- Job: one of four legs that hold a small camera quadcopter off the floor.
- Datum: floor at z 0; u runs outward from the craft's centre, along the arm above.
- Body above: a pocket with its ceiling at z 119.5, from u 55.9 to 81.1 and 10.9 mm wide there, opening 1 degree a side downward. The belly's surface round it rises from about z 106 at the inner end to z 118 at the outer.
- In the ceiling are two blind pilot holes for 2.2 mm tapping screws, 8 mm deep, at u 61 and 73.
- Stance: floor contact at least 130 mm from the centre, nothing beyond u 175.
- Load: the craft weighs up to 0.75 kg and may fall half a metre onto one leg, 3.7 J. The leg should fail before the body does.
- Owners replace it with a small screwdriver.
- Dry use, 0 to 40 °C; 200,000 a year.

The leg has to reach well outside its screws, stay light and be cheap enough to break. I mould it in ABS as a channel with 1.5 mm walls, about 1.85 mm over the inner half of each flank, and open toward the craft's centre so that the core pulls out that way.

The floor pushes up about 68 mm outside the screws, so bending grows toward the top. The level depth follows it, from 8.5 mm at z 25 to 17.5 mm at z 80. Four cross ribs keep the flanks from spreading.

The top fits the pocket with 0.15 mm a side where it is widest, so the pocket's walls take side loads. A 2.3 mm plate closes it, with two 2.4 mm holes. They run across the core's pull, so a slide from above forms them. A 9.5 mm screw then has 7.2 mm of thread in the 8 mm pilot hole, a deep hold that should leave the leg as the weaker piece. That order of failure needs a drop test.

The foot is hollowed from the same open side to avoid a thick lump. Five shallow ovals run down the outer face.

The part in FreeCAD (millimetres):

```python
"""Leg."""

import math

import FreeCAD as App
import Part
from FreeCAD import Vector

WALL = 1.5
DRAFT = 1.0
CORE_DRAFT = 0.6  # ribs, the channel's two ends and the sole
CLEAR_D = 2.4
LEG_ROWS = (
    (0, 135.5, 144), (8, 134, 142), (25, 129.5, 138), (45, 119.5, 131), (62, 108, 122.5),
    (80, 93.5, 111), (90, 81.5, 103.5), (98, 69, 97), (108, 58, 89.5), (119.5, 56, 80),
)
LEG_WIDTH, LEG_TOP, LEG_NOSE = 10, 119.5, 2.4
LEG_STEP, LEG_STEP_AT = 0.3, 0.52  # each flank stands this much proud, over this share of its depth from the inner edge
FOOT = ((138, 9.3, 16), (142.5, 9.1, 10.6), (148, 8.8, 8), (154, 8, 6), (159, 6.4, 4), (162, 3.2, 1.8))  # u, width, height
LEG_PADS = ((18, 31), (34, 47), (50, 62), (65, 76), (79, 89))  # heights of the oval recesses down its outer face
LEG_PAD_HALF, LEG_PAD_DEPTH = 2.1, 0.5
LEG_RIBS = (20, 40, 60, 78)
LEG_SCREWS = (61, 73)
LEG_PLATE = 2.3


def graph(points):
    """A smooth curve y(x) through points, a cubic spline that follows the first and last chords at its ends."""
    spans = [b[0] - a[0] for a, b in zip(points, points[1:])]
    chords = [(b[1] - a[1]) / (b[0] - a[0]) for a, b in zip(points, points[1:])]
    slopes = chords + chords[-1:]
    for _ in range(60):  # settles the inner slopes so that the curvature is continuous
        for k in range(1, len(spans)):
            h0, h1 = spans[k - 1], spans[k]
            slopes[k] = (
                3 * (h1 * chords[k - 1] + h0 * chords[k]) - h1 * slopes[k - 1] - h0 * slopes[k + 1]
            ) / (2 * (h0 + h1))

    def curve(x):
        k = max([0] + [i for i in range(len(spans)) if points[i][0] <= x])
        t, h = x - points[k][0], spans[k]
        square = (3 * chords[k] - 2 * slopes[k] - slopes[k + 1]) / h
        cube = (slopes[k] + slopes[k + 1] - 2 * chords[k]) / h ** 2
        return points[k][1] + t * (slopes[k] + t * (square + t * cube))

    return curve


def columns(rows):
    """One smooth curve for each column of a table, over its first column."""
    return [graph([(row[0], row[k]) for row in rows]) for k in range(1, len(rows[0]))]


def steps(start, end, count):
    return [start + (end - start) * k / count for k in range(count + 1)]


def lean(height, degrees=DRAFT):
    return abs(height) * math.tan(math.radians(degrees))


def outline(points, radii):
    """A closed wire through points, each corner rounded to its radius."""
    corners = []
    for k, (point, radius) in enumerate(zip(points, radii)):
        if radius:
            back = (points[k - 1] - point).normalize()
            ahead = (points[(k + 1) % len(points)] - point).normalize()
            half = back.getAngle(ahead) / 2
            reach = radius / math.tan(half)
            middle = (back + ahead).normalize() * (radius / math.sin(half) - radius)
            corners.append((point + back * reach, point + middle, point + ahead * reach))
        else:
            corners.append((point,))
    edges = []
    for k, corner in enumerate(corners):
        edges.append(Part.LineSegment(corners[k - 1][-1], corner[0]).toShape())
        if len(corner) == 3:
            edges.append(Part.Arc(*corner).toShape())
    return Part.Wire(edges)


def block(y0, y1, z0, z1, x0, x1, corner=0, draft=CORE_DRAFT):
    """A block with round corners that narrows from x0 toward x1."""
    def section(x):
        inset = lean(x - x0, draft)
        a, b, c, d = y0 + inset, y1 - inset, z0 + inset, z1 - inset
        return outline(
            [Vector(x, a, c), Vector(x, b, c), Vector(x, b, d), Vector(x, a, d)],
            [corner - inset if corner else 0] * 4,
        )

    if not draft:
        return Part.Face(section(x0)).extrude(Vector(x1 - x0, 0, 0))
    return Part.makeLoft([section(x0), section(x1)], True, True)


def slab(points, y0, y1):
    """An outline in x and z, from y0 to y1."""
    corners = [Vector(x, y0, z) for x, z in points]
    return Part.Face(Part.makePolygon(corners + corners[:1])).extrude(Vector(0, y1 - y0, 0))


def leg_body(depth=0.0, past=0.0):
    """The leg lofted through level sections, depth below its outer faces; past lengthens it at the open inner side."""
    inner, outer = columns(LEG_ROWS)
    sections = []
    for z in steps(-1, LEG_TOP + 1, 20):
        u0, u1 = inner(z) - past, outer(z) - depth * math.hypot(1, outer(z + 0.5) - outer(z - 0.5))
        crease = u0 + LEG_STEP_AT * (u1 - u0)
        corners = ((u0, 0), (u1, 0)) if depth else ((u0, LEG_STEP), (crease, LEG_STEP), (crease + 2 * LEG_STEP, 0), (u1, 0))
        flank = [(u, LEG_WIDTH / 2 - depth - lean(u - u0) + proud) for u, proud in corners]
        points = [Vector(u, -v, z) for u, v in flank] + [Vector(u, v, z) for u, v in reversed(flank)]
        radii = [0] * (len(flank) - 1) + [LEG_NOSE - depth] * 2 + [0] * (len(flank) - 1)
        sections.append(outline(points, radii))
    return Part.makeLoft(sections, True, False, False, 8)


def leg_outside():
    heel, toe = FOOT[0][0], FOOT[-1][0]
    width, height = columns(FOOT)
    sections = []
    for u in steps(heel, toe, 12):
        half, top = width(u) / 2, height(u)
        nose = min(LEG_NOSE, 0.42 * width(u), 0.8 * height(u))
        sections.append(outline(
            [Vector(u, -half, -1), Vector(u, half, -1), Vector(u, half, top), Vector(u, -half, top)],
            [0, 0, nose, nose],
        ))
    foot = Part.makeLoft(sections, True, False, False, 8)
    outside = leg_body().fuse(foot).common(slab(
        ((LEG_ROWS[0][1], 0), (toe + 5, lean(toe + 5 - LEG_ROWS[0][1], CORE_DRAFT)), (toe + 5, LEG_TOP), (40, LEG_TOP), (40, 0)), -10,
        10,
    ))
    pad_floor = leg_body(LEG_PAD_DEPTH, 1)
    return outside.cut([
        block(-LEG_PAD_HALF, LEG_PAD_HALF, z0, z1, 95, 160, LEG_PAD_HALF - 0.2, 0).cut(pad_floor)
        for z0, z1 in LEG_PADS
    ])


def leg_room():
    """The channel, open toward the middle of the craft, with its ribs and the hollow of the foot."""
    inner = columns(LEG_ROWS)[0]
    room = leg_body(WALL, 3).common(block(-9, 9, 1.2, LEG_TOP - LEG_PLATE + 0.2, 50, 146))
    room = room.cut([block(-9, 9, z - 0.75, z + 0.75, inner(z) + 22, inner(z) + 1.5) for z in LEG_RIBS])
    hollow = block(-2.8, 2.8, 1.2, 7.5, 133, 156, 1, 2).common(
        slab(((130, 0), (157, 0), (157, 2.9), (143, 7), (130, 7.5)), -5, 5)
    )
    return room.fuse(hollow)


def leg_holes():
    return [
        Part.makeCylinder(CLEAR_D / 2, LEG_PLATE + 1, Vector(u, 0, LEG_TOP - LEG_PLATE - 1))
        for u in LEG_SCREWS
    ]


leg = leg_outside().cut(leg_room()).cut(leg_holes())

result = leg.removeSplitter()
Part.show(result)
```
